This robot forearm link holds the wrist on both sides and carries four cables. Datum: wrist centre, x toward the elbow, y along the pitch axis, z up; mm.

- Wrist: 94 wide, swings ±130°; its corner lies 94 along and 47 off its own axis.
- Pitch reducer: 63 body; 79 flange seated at y -54; eight M3 on 71 from 22.5°; 3 mm pin at x 35.5.
- Far bearing: 65 outside, y 51 to 58, floating.
- Motor: 40 square, axis x 121.5, y -54 to 42, slides ±2.5 in x; M4 at x 108.5 and 124.5, z ±29.
- Covers at y ±65: R49.5 round x 0 and 105; M4 at (-44.5, 0), (149.5, 0), (13.5, ±44.5), (91.5, ±44.5).
- Neck at x 181: 66 spigot, twelve M4 on 77 from 15°, 4 mm pin at z 38.5.
- Sealing cap 62 x 7 at x 90.
- Peaks: 56 Nm pitch or roll, 110 Nm bending. Coolant splashes. 200 a year.

The link must be hollow for motor and cables, yet stiff between two cheeks. At 200 a year a sand casting in A356 on one core gives that without a die.

The cheeks stand at y ±49, 2 mm clear of the wrist. The near one is 5 mm thick under the reducer's flange, and the far one 9 mm, to hold the 7 mm bearing. That bearing's bore is plain, so the ring floats and the reducer alone locates the wrist. The pin's hole is a radial slot with 0.4 mm each way, so it does not fight the 63 mm pilot.

The near window is 47 mm long: the 40 mm motor plus 5 mm of slide leaves 2 mm in all. The throat slopes back from x 90 to 108, because at 130° the wrist's corner comes within 2.2 mm of it. Outside the pockets a 5.5 mm rim carries the covers. Toward the neck the body runs from a squarish section into an 85 mm round.

The model, in build123d:

```python
"""Fork. Reducer 4, behind the neck, rolls it (axis 4); motor 5 and reducer 5 pitch the wrist (axis 5)."""

import math
from functools import cache
from typing import NamedTuple
from build123d import *

WALL = 6
STOCK = 2.5  # on machined faces
DRAFT = math.tan(math.radians(1.2))
TIGHT = 0.02  # press fit of the neck's dowel
LEAD = 0.5  # lead-in chamfer
ZERO_PIN = (3, 4)  # diameter and depth of the holes on both sides of each joint; a two-pin gauge sets the axis by them, with the fork's z up and the wrist 48 degrees down
PITCH = {3: 0.5, 4: 0.7, 5: 0.8, 6: 1, 8: 1.25}
DRILL_POINT, JIG_POINT = 140, 118


class Reducer(NamedTuple):
    """A strain wave unit. Lengths run from its output face toward its input."""
    flange: float
    seat: tuple  # the flange's two faces
    output: float
    cup: float  # the flexspline's diameter
    bolts: tuple  # through the flange: circle, count, thread
    taps: tuple  # in the output: circle, count, thread
    dowels: tuple  # in the output: circle, count, diameter, length
    body: float = 0  # cup type: the housing round the output bearing
    boss: tuple = ()  # the centring spigot on the input side: diameter, end
    shaft: tuple = ()  # input shaft: diameter, bore, end


CUP_17 = Reducer(79, (21, 28), 48, 44, (71, 8, 3), (27, 8, 4), (41, 2, 4, 12), body=63, boss=(36, 31), shaft=(8, 0, 47))  # a short unit made to order: the catalogue's circles, with screws one size down
FLANGE_DOWEL_5 = (CUP_17.bolts[0], 1, 3, 10)  # it clocks the flange of reducer 5 in the fork: circle, count, diameter, length
DOWEL_FLOAT = 0.4  # each way along the radius, in the fork's slot for it
CENTRES_5 = 121.5
OVAL_R, OVAL_SPAN = 49.5, 105
OVAL_SCREW_R, OVAL_SCREW_IN = 44.5, 13.5
CHEEK_IN, CHEEK_FLOOR, CHEEK_OUT = 49, 54, 65
THROAT = [(90, 31), (108, 52)]  # the fork's front between the cheeks
THROAT_BORE = 62
FORK_END, TUBE_D = 181, 85
FORK_ROWS = [(100, 60, 48.5, 4), (116, 60, 47.5, 3.4), (132, 58, 43.5, 2.7), (148, 52, 42.5, 2.2), (164, 44.5, 42.5, 2), (174, 42.5, 42.5, 2), (FORK_END + STOCK, 42.5, 42.5, 2)]  # x, half width, half height, fullness
NECK_PILOT = 66
NECK_BOLTS = 77
WRIST_BEARING = (50, 65, 7)
MOTOR_PLATE_SLOTS = [(x, y) for x in (-13, 3) for y in (-29, 29)]
FORK_SADDLE = (116, -15, 28)  # seat of the cables' saddle; its boss stands clear of the driver's way through throat and neck to the screws of reducer 4
OVAL = [(0, 0, OVAL_R), (OVAL_SPAN, 0, OVAL_R)]
OVAL_SCREWS = [(-OVAL_SCREW_R, 0), (OVAL_SPAN + OVAL_SCREW_R, 0), *[(x, side * OVAL_SCREW_R) for x in (OVAL_SCREW_IN, OVAL_SPAN - OVAL_SCREW_IN) for side in (-1, 1)]]


def polar(r, angle):
    return r * math.cos(math.radians(angle)), r * math.sin(math.radians(angle))


def shifted(points, by):
    return [(p[0] + by[0], p[1] + by[1], *p[2:]) for p in points]


def circle_of(d, count, first=0):
    return [polar(d / 2, first + 360 * k / count) for k in range(count)]


def corners_of(width, height, r):
    return [(x * (width / 2 - r), y * (height / 2 - r), r) for x, y in ((1, 1), (-1, 1), (-1, -1), (1, -1))]


def side(y):
    """The side view's plane at y: x to the right, y up, its normal toward the viewer."""
    return Plane.XZ.offset(-y)


def across(x):
    return Plane.YZ.offset(x)


def tangents(circles, inset=0):
    """The straight runs of a band laid anticlockwise round circles (x, y, r); a negative r is a hollow."""
    runs = []
    for (ax, ay, ar), (bx, by, br) in zip(circles, [*circles[1:], circles[0]]):
        normal = math.degrees(math.atan2(by - ay, bx - ax) - math.acos((ar - br) / math.hypot(bx - ax, by - ay)))
        runs.append((Vector(ax, ay) + Vector(polar(ar - inset, normal)), Vector(bx, by) + Vector(polar(br - inset, normal))))
    return runs


def outline(circles, inset=0):
    """The face within that band."""
    if len(circles) == 1:
        x, y, r = circles[0]
        return Face(Wire.make_circle(r - inset, Plane((x, y, 0))))
    runs, edges = tangents(circles, inset), []
    for (a, b), (c, _) in zip(runs, [*runs[1:], runs[0]]):
        edges += [Edge.make_line(a, b), Edge.make_tangent_arc(b, b - a, c)]
    return Face(Wire(edges))


def polygon(points):
    """The face within (x, y) points; a third number rounds that corner."""
    face = Face(Wire.make_polygon([(*p[:2], 0) for p in points]))
    for x, y, radius in (p for p in points if len(p) > 2):
        face = face.fillet_2d(radius, [face.vertices().sort_by_distance((x, y, 0))[0]])
    return face


def pad(circles, plane, *levels, mode=Mode.ADD):
    """The outline carried through levels on that family of planes; a level is a position, or (position, inset)."""
    levels = [v if isinstance(v, tuple) else (v, 0) for v in levels]
    if len(levels) == 2 and levels[0][1] == levels[1][1]:
        prism(outline(circles, levels[0][1]), plane, levels[0][0], levels[1][0], mode)
    else:
        loft([plane(at) * outline(circles, inset) for at, inset in levels], ruled=True, mode=mode)


def prism(face, plane, start, end, mode=Mode.ADD):
    way = plane(end).origin - plane(start).origin
    extrude(plane(start) * face, way.length, dir=way.normalized(), mode=mode)


def drafted(near, far):
    """Levels of a cast wall that swells toward the parting at 0."""
    swell = -DRAFT * max(-near, far)
    return (near, swell - DRAFT * near), (0, swell), (far, swell + DRAFT * far)


def spin(profile, plane=Plane.XY, mode=Mode.ADD):
    """Revolves (r, z) points about the plane's normal."""
    revolve(plane * (Plane.XZ * polygon(profile)), Axis(plane.origin, plane.z_dir), mode=mode)


class Seat(NamedTuple):
    """A stepped bore into a plane: (diameter, depth) pairs, the first with its lead-in."""
    plane: Plane
    steps: list


def bore(*seats):
    for plane, steps in seats:
        mouth = steps[0][0] / 2
        points, top = [(0, 2 * STOCK), (mouth + LEAD, 2 * STOCK), (mouth + LEAD, 0)], LEAD
        for d, depth in steps:
            points += [(d / 2, -top), (d / 2, -depth)]
            top = depth
        spin([*points, (0, -top)], plane, Mode.SUBTRACT)


class Holes(NamedTuple):
    """Like holes at points of a plane, drilled against its normal."""
    plane: Plane
    points: list
    d: float
    depth: float
    kind: str = "drill"  # or "tap", "ream"
    through: bool = True
    counterbore: tuple = ()  # diameter, depth
    jig: bool = False  # reamed in a jig, right down to the drill's point

    @property
    def core(self):
        return {"drill": self.d, "tap": self.d - PITCH.get(self.d, 0), "ream": round(self.d) - 0.2}[self.kind]

    @property
    def run_out(self):
        """How far the tools go past a through hole."""
        return 2 * PITCH[self.d] + 0.1 if self.kind == "tap" else 0.5

    @property
    def drilled(self):
        """How deep the drill's full diameter goes."""
        return self.depth + (0 if self.through or self.jig else {"drill": 0, "tap": 2 * PITCH.get(self.d, 0), "ream": 1}[self.kind])

    def places(self, lift=0):
        return [self.plane.location * Pos(x, y, lift) for x, y in self.points]


def tapped(plane, points, thread, depth, through=False):
    return Holes(plane, points, thread, depth, "tap", through)


def drill(*sets):
    """Cuts the holes; threads stand at their major diameter."""
    for holes in sets:
        r, core = holes.d / 2, holes.core / 2
        wide, sunk = holes.counterbore or (0, 0)
        points = [(0, 0.6), (wide / 2, 0.6), (wide / 2, -sunk), (r, -sunk)] if sunk else [(0, 0.6), (r, 0.6)]
        points.append((r, -holes.depth))
        if not holes.through and core < r:
            points += [(core, -depth) for depth in sorted({holes.depth, holes.drilled})]
        points.append((0, -holes.drilled - (0 if holes.through else core / math.tan(math.radians((JIG_POINT if holes.jig else DRILL_POINT) / 2)))))
        tool = Solid.revolve(Plane.XZ * polygon(points), 360, Axis.Z)
        add([tool.moved(at) for at in holes.places()], mode=Mode.SUBTRACT)


def facing(origin, normal, x_dir=(1, 0, 0)):
    return Plane(origin, x_dir, normal)


def behind(y):
    """The plane at y seen from the far side; flip() turns side-view points into its own."""
    return facing((0, y, 0), (0, 1, 0))


def flip(points):
    return [(p[0], -p[1], *p[2:]) for p in points]


def bolt_points(pattern, first=0):
    return circle_of(*pattern[:2], first)


def zero_hole(origin, normal, r):
    """One of a joint's two gauge holes, at r from the origin along the normal."""
    return Holes(Plane(origin, z_dir=normal).offset(r), [(0, 0)], *ZERO_PIN, "ream", False, jig=True)


FORK_END_PLANE = facing((FORK_END, 0, 0), (1, 0, 0), (0, 0, 1))
PLATE_5_PLANE = facing((CENTRES_5, -CHEEK_FLOOR, 0), (0, -1, 0))
CHEEK_POCKET_R, CHEEK_BOSS_R, FAR_FLOOR = 44, 4.5, CHEEK_IN + 2 + WRIST_BEARING[2]
FORK_WINDOWS = shifted(corners_of(47, 46, 5), (CENTRES_5 - 0.5, 0)), shifted(corners_of(38, 68, 11), (CENTRES_5 - 1, 0))
FORK_SEATS = {
    "reducer": Seat(side(-CHEEK_FLOOR), [(CUP_17.body, CHEEK_FLOOR - CHEEK_IN + 0.5)]),
    "bearing": Seat(behind(FAR_FLOOR), [(WRIST_BEARING[1], FAR_FLOOR - CHEEK_IN + 0.5)]),  # H7 and plain: the ring floats, and reducer 5 locates the wrist
    "neck": Seat(FORK_END_PLANE, [(NECK_PILOT, 6)]),
    "throat": Seat(facing((THROAT[0][0], 0, 0), (-1, 0, 0), (0, 0, 1)), [(THROAT_BORE, 9)]),
}
DOWEL_SLOT = [(FLANGE_DOWEL_5[0] / 2 + way * DOWEL_FLOAT, 0, FLANGE_DOWEL_5[2] / 2) for way in (-1, 1)]
FORK_HOLES = {
    "near cover": tapped(side(-CHEEK_OUT), OVAL_SCREWS, 4, 9),
    "far cover": tapped(behind(CHEEK_OUT), OVAL_SCREWS, 4, 9),
    "reducer": tapped(side(-CHEEK_FLOOR), bolt_points(CUP_17.bolts, 22.5), 3, CHEEK_FLOOR - CHEEK_IN, True),
    "motor plate": tapped(PLATE_5_PLANE, MOTOR_PLATE_SLOTS, 4, 8.5),
    "saddle": tapped(facing(FORK_SADDLE, (0, 1, 0)), [(0, 0)], 4, 9),
    "neck": tapped(FORK_END_PLANE, circle_of(NECK_BOLTS, 12, 15), 4, 10.5),
    "dowel": Holes(FORK_END_PLANE, [(NECK_BOLTS / 2, 0)], 4 - TIGHT, 8, "ream", False),
    "zero 4": zero_hole((FORK_END - 7, 0, 0), (0, 1, 0), TUBE_D / 2),
    "zero 5": zero_hole((0, (CHEEK_IN + FAR_FLOOR) / 2, 0), (0, 0, 1), OVAL_R + 0.3),
}


def fork_section(x, half_width, half_height, fullness):
    """A rounded section across the forearm: an ellipse at fullness 2, squarer above."""
    swell = lambda v: math.copysign(abs(v) ** (2 / fullness), v)
    points = [(x, half_width * swell(c), half_height * swell(s)) for c, s in circle_of(2, 24, 7.5)]
    return Face(Wire(Edge.make_spline(points, periodic=True, parameters=list(range(25)))))


def throat(inset=0):
    """The side view of the gap in which the wrist swings."""
    edge = [(x + inset, z) for x, z in THROAT] + [(THROAT[1][0] + inset, 70), (-80, 70)]
    return polygon(edge + flip(edge)[::-1])


@cache
def fork_body():
    with BuildPart() as body:
        pad(OVAL, side, *drafted(-CHEEK_OUT - STOCK, CHEEK_OUT + STOCK))
        loft([fork_section(*row) for row in FORK_ROWS])
    return body.part


@cache
def fork_room():
    """The hollow for motor 5 and the harness, with its windows in both cheeks."""
    with BuildPart() as room:
        loft([fork_section(x, min(w - WALL, CHEEK_FLOOR - 9), h - WALL, n) for x, w, h, n in [(92, *FORK_ROWS[0][1:]), *FORK_ROWS[1:5]]])
        prism(throat(WALL + 1), side, -70, 70, Mode.SUBTRACT)
        pad([(0, 0, THROAT_BORE / 2 - 2)], across, THROAT[0][0] - 1, 110)
        pad([(0, 0, NECK_PILOT / 2 - 2)], across, 150, FORK_ROWS[-1][0])
        for way, window in zip((-1, 1), FORK_WINDOWS):
            pad(window, side, way * 30, way * (CHEEK_OUT + STOCK))
        prism(throat(), side, -CHEEK_IN, CHEEK_IN)
        x, y, z = FORK_SADDLE
        pad([(x, z, 5), (x + 4, z + 20, 10)], side, y - 13, y, mode=Mode.SUBTRACT)
    return room.part


@cache
def cheek_pocket():
    """The pocket under an oval cover, with the bosses of its screws left standing."""
    face = outline(OVAL, OVAL_R - CHEEK_POCKET_R).cut(*[outline([(x, y, CHEEK_BOSS_R)]) for x, y in OVAL_SCREWS]).face()
    on_wall = lambda v: abs(math.hypot(v.X - min(max(v.X, 0), OVAL_SPAN), v.Y) - CHEEK_POCKET_R) < 0.01
    return face.fillet_2d(3.5, [v for v in face.vertices() if on_wall(v) and min(math.dist((v.X, v.Y), p) for p in OVAL_SCREWS) < CHEEK_BOSS_R + 0.01])


@cache
def make_fork():
    with BuildPart() as fork:
        add(fork_body())
        add(fork_room(), mode=Mode.SUBTRACT)
        for way in (-1, 1):
            pad(OVAL, side, (way * CHEEK_OUT, -3), (way * (CHEEK_OUT + 5), -3), mode=Mode.SUBTRACT)
        for floor, rim in ((-CHEEK_FLOOR, -CHEEK_OUT), (FAR_FLOOR, CHEEK_OUT)):
            prism(cheek_pocket(), side, floor, rim, Mode.SUBTRACT)
        pad([(0, 0, 50)], across, FORK_END, FORK_END + 5, mode=Mode.SUBTRACT)
        bore(*FORK_SEATS.values())
        pad(DOWEL_SLOT, side, -CHEEK_FLOOR, -CHEEK_IN, mode=Mode.SUBTRACT)
        drill(*FORK_HOLES.values())
    return fork.part


result = make_fork()
```
